A surface float carries the radio for a tethered underwater vehicle, and this is its hollow hull. Complete with radio, battery, antenna and 3 kg of ballast poured into the bottom, the float weighs 5.3 kg; it should keep at least 4 kg of spare buoyancy in sea water. On top, a turned HDPE collar with a 126 mm spigot and a 140 mm rim will be joined to it, and carries the lid. Low on one side, 35° below the horizontal through the hull's centre, an HDPE boss with a 32 mm spigot and a 42 mm shoulder anchors the tether, which pulls straight out with 300 N. The float gets knocked against boats and should stand by itself on deck. Six a year, with no tool above 5,000 euros.

A closed, tough hull with two round openings suits rotational moulding in HDPE. The mould sees no pressure, so it can be simple enough for six a year, and collar and boss can be welded to the same plastic.

The hull is a sphere 270 mm across with a 5 mm wall. It displaces about 10.3 litres, so spare buoyancy is 10.3 x 1.025 - 5.3 = 5.3 kg. The bottom is cut flat, about 86 mm across, so the float stands on deck.

A short neck, 152 mm across, gives the collar its place, and a 126 mm hole is routed in it after moulding. The neck's top edge is rounded by 6 mm, so its flat ends at 140 mm and the collar's rim has its whole seat, 7 mm wide, to be welded to. A neck only as wide as the rim would end its flat at 128 mm and leave a seat 1 mm wide. For the boss, the sphere has a flat about 46 mm across, square to the tether's pull, with a 32 mm hole. Around the 42 mm shoulder, 300 N shears 42 x 3.14 x 5 = 660 mm² of wall: under 0.5 MPa. The shoulder lies outside, so the pull lifts it off the wall and only the weld holds it: round the spigot alone that is 32 x 3.14 x 5 = 500 mm², at 0.6 MPa.

Moulded faces are too rough to seal on, so seals belong in the turned collar and boss.

CAD program (FreeCAD, mm):

```python
"""Float body."""

import math

import FreeCAD as App
import Part
from FreeCAD import Vector

FLOAT_R = 135
FLOAT_Z = 128
NECK_D = 152  # within its rounded edge, the flat seats the collar's 140 mm rim
NECK_Z = 252
FLOAT_WALL = 5
MOUTH_D = 126
ANCHOR_DIP = 35
ANCHOR_R = 133
BOSS_HOLE = 32


def shift(z):
    return App.Placement(Vector(0, 0, z), App.Rotation())


def bore(solid, place, d, depth):
    tool = Part.makeCylinder(d / 2, depth, Vector(0, 0, -depth))
    return solid.cut(tool.transformed(place.toMatrix()))


FLOAT_FLAT = App.Placement(
    Vector(0, 0, FLOAT_Z), App.Rotation(Vector(0, 1, 0), -90 - ANCHOR_DIP)
) * shift(ANCHOR_R)


def float_solid(depth=0):
    """The float within its outer face, or within the face that lies depth under it."""
    r = FLOAT_R - depth
    neck_r = NECK_D / 2 - depth
    top = NECK_Z - depth
    round_r = 6 - depth
    foot_r = math.sqrt(r**2 - (FLOAT_Z - depth) ** 2)
    shoulder_z = FLOAT_Z + math.sqrt(r**2 - neck_r**2)
    slant = round_r * (1 - math.sqrt(0.5))

    axis_low = Vector(0, 0, depth)
    foot = Vector(foot_r, 0, depth)
    shoulder = Vector(neck_r, 0, shoulder_z)
    round_low = Vector(neck_r, 0, top - round_r)
    round_mid = Vector(neck_r - slant, 0, top - slant)
    round_high = Vector(neck_r - round_r, 0, top)
    axis_high = Vector(0, 0, top)

    section = Part.Wire([
        Part.LineSegment(axis_low, foot).toShape(),
        Part.Arc(foot, Vector(r, 0, FLOAT_Z), shoulder).toShape(),
        Part.LineSegment(shoulder, round_low).toShape(),
        Part.Arc(round_low, round_mid, round_high).toShape(),
        Part.LineSegment(round_high, axis_high).toShape(),
        Part.LineSegment(axis_high, axis_low).toShape(),
    ])
    solid = Part.Face(section).revolve(Vector(0, 0, 0), Vector(0, 0, 1), 360)
    return bore(solid, FLOAT_FLAT * shift(20 - depth), 80, 20)


FLOAT_HOLES = [(shift(NECK_Z), MOUTH_D), (FLOAT_FLAT, BOSS_HOLE)]

body = float_solid().cut(float_solid(FLOAT_WALL))
for place, d in FLOAT_HOLES:
    body = bore(body, place, d, FLOAT_WALL + 1)

result = body
Part.show(result)
```
